The slow shaft that turns a robot's side brush. The user pulls the brush off to clear hair, and pushes it on again. Datum: middle of the toothed rim on the axis, z up, in mm.

- Mesh with a single-start acetal worm, module 0.5, pitch diameter 5, its axis 12.5 away; reduce by 40 to 1.
- Run at 175 rpm in two plain bores, from 1.7 to 9.15 above and below the datum, which narrow outward from 7.24 to 7.08.
- Torque 0.016 N m, 0.06 at stall.
- Drive and hold the brush's hub. It has a hexagonal socket, 5.12 across flats, from z −9.7 to −14.25, then a hollow of 7.5 down to z −15.7. The hub's rim ends at z −16.9.
- The hub should let go at a pull of about 15 N and not fall off in use.
- Nothing may stick out below the hub.
- 400,000 a year.

Wheel, shaft and catch come out of one mould, which saves a press fit. PA6 is tough enough for the catch and runs well against an acetal worm.

Forty teeth of module 0.5 give a pitch diameter of 20 mm and, with the worm, the 12.5 mm between axes. At stall the teeth carry 0.06/0.010 = 6 N. The rim is 3 mm wide, which leaves 0.2 mm to the bearing on each side.

Two 7 mm journals, which taper with the bores, guide it. A core of 3.8 mm from above hollows the upper one and the middle of the toothed rim, which as a thick lump would shrink unevenly.

Below, a hexagon 5 mm across flats turns the hub. A 1.5 mm slot splits it into two legs with barbs of 0.45 mm, which snap out under the socket. Their upper faces slope at 45 degrees, so a firm pull frees them; the 15 N needs a test. The slot runs 4 mm up into the journal, which makes the legs longer and easier to bend. The tips end 0.2 mm above the lower edge of the hub's rim.

The part in build123d (millimetres):

```python
"""Brush gear. Worm wheel with two journals and a split hexagon, whose barbs click into the hub's hollow and should let go at a pull of about 15 N, still to be tested"""

from math import acos, cos, degrees, pi, radians, sin, tan
from build123d import *

ADD = Mode.ADD
CUT = Mode.SUBTRACT
LEFT, RIGHT = -1, 1
SIDES = (LEFT, RIGHT)
WALL = 2
DRAFT = 0.6
BELLY_Z = 10
FLOOR_Z = BELLY_Z + WALL
MOTOR_FLATS = 15.1
MODULE = 0.5
CASE_WALL = 1.5
CRADLE_DEPTH = MOTOR_FLATS / 2 + 0.1
CASE_DEPTH = CRADLE_DEPTH + CASE_WALL
GEAR_W = 3
BRUSH_TEETH, JOURNAL_D, HEX_AF, HEX_L, BARB, SPLIT_W = 40, 7, 5, 4.8, 0.45, 1.5
BRUSH_Z = FLOOR_Z + 0.35 + CASE_DEPTH


def polar(radius, angle, centre=(0, 0)):
    return centre[0] + radius * cos(radians(angle)), centre[1] + radius * sin(radians(angle))


def rects(points, length, width, radius=0, angle=0):
    with BuildSketch() as sketch, Locations(*points):
        if radius:
            RectangleRounded(length, width, radius, rotation=angle)
        else:
            Rectangle(length, width, rotation=angle)
    return sketch.sketch


def discs(points, diameter):
    with BuildSketch() as sketch, Locations(*points):
        Circle(diameter / 2)
    return sketch.sketch


def disc(diameter, at=(0, 0)):
    return discs([at], diameter)


def outline(*corners, plane=Plane.XY):
    """A polygon; a corner with a third number is rounded to that radius."""
    with BuildSketch() as sketch:
        with BuildLine():
            Polyline(*[corner[:2] for corner in corners], close=True)
        make_face()
        for corner in corners:
            if len(corner) > 2:
                fillet(sketch.vertices().sort_by_distance((*corner[:2], 0))[0], corner[2])
    return sketch.sketch.moved(plane.location)


def level(part, z):
    """The edges that lie at the height z."""
    return ShapeList(edge for edge in part.edges() if all(abs((edge @ along).Z - z) < 0.001 for along in (0, 0.5, 1)))


def drafted(sketch, z0, z1, draft=DRAFT, end=0):
    """Prisms of a sketch from z0 to z1, which narrow toward z1 by the draft; end is the radius of their edges there."""
    prisms, way = [], Vector(0, 0, z1 - z0)
    for face in sketch.faces():
        prism = Solid.extrude(face.moved(Location((0, 0, z0))), way)
        if draft:
            walls = [wall for wall in prism.faces() if wall.bounding_box().size.Z > abs(z1 - z0) / 2]
            prism = prism.draft(walls, Plane((0, 0, z0), z_dir=way), draft)
        if end:
            prism = prism.fillet(end, level(prism, z1))
        prisms.append(prism)
    return prisms


def pad(sketch, z0, z1, mode=ADD, draft=DRAFT, end=0):
    """Extrudes a sketch from z0 to z1 with draft."""
    add(drafted(sketch, z0, z1, draft, end), mode=mode)


def pocket(sketch, z0, z1, draft=DRAFT, end=0):
    pad(sketch, z0, z1, CUT, draft, end)


def sideways(y, width, *corners, mode=ADD):
    """Extrudes a profile of (x, z) corners to a width, centred at y."""
    extrude(outline(*corners, plane=Plane.XZ.offset(-y - width / 2)), width, dir=(0, -1, 0), mode=mode)


def gear_outline(teeth, shift=0, thin=0.08, addendum=1, angle=0):
    """Involute teeth of 20 degrees, the first on the x axis."""
    pitch_r, pressure = MODULE * teeth / 2, radians(20)
    base, tip, root = pitch_r * cos(pressure), pitch_r + MODULE * (addendum + shift), pitch_r - MODULE * (1.25 - shift)
    start = max(base, root)

    def flank(radius, centre, side):
        roll = acos(min(base / radius, 1))
        half = (pi / 2 + 2 * shift * tan(pressure) - thin / MODULE) / teeth + tan(pressure) - pressure - tan(roll) + roll
        return polar(radius, centre + side * degrees(half))

    with BuildSketch() as sketch:
        with BuildLine():
            for k in range(teeth):
                centre = angle + 360 * k / teeth
                for side in SIDES:
                    ThreePointArc(*[flank(radius, centre, side) for radius in (start, (start + tip) / 2, tip)])
                    if root < start:
                        Line(flank(root, centre, side), flank(start, centre, side))
                Line(flank(tip, centre, -1), flank(tip, centre, 1))
                Line(flank(root, centre, 1), flank(root, centre + 360 / teeth, -1))
        make_face()
    return sketch.sketch


def hexagon(across_flats):
    with BuildSketch() as sketch:
        RegularPolygon(across_flats / 2, 6, major_radius=False, rotation=30)
    return sketch.sketch


shoulder = FLOOR_Z - BRUSH_Z
catch, flat = shoulder - HEX_L, HEX_AF / 2
with BuildPart() as gear:
    pad(gear_outline(BRUSH_TEETH, thin=0.05), -GEAR_W / 2, GEAR_W / 2, draft=0)
    pad(disc(JOURNAL_D), GEAR_W / 2, CASE_DEPTH)
    pad(disc(JOURNAL_D), -GEAR_W / 2, shoulder)
    pad(hexagon(HEX_AF), shoulder, catch - 0.5, draft=0)
    sideways(0, 2.6, (-flat, catch), (-flat - BARB, catch - BARB), (-flat - BARB, catch - 0.8), (0.5 - flat, catch - 2.4),
             (flat - 0.5, catch - 2.4), (flat + BARB, catch - 0.8), (flat + BARB, catch - BARB), (flat, catch))
    pocket(disc(3.8), CASE_DEPTH, -3.5)
    pocket(rects([(0, 0)], SPLIT_W, 2 * JOURNAL_D), catch - 2.5, shoulder + 4)

result = gear.part
```
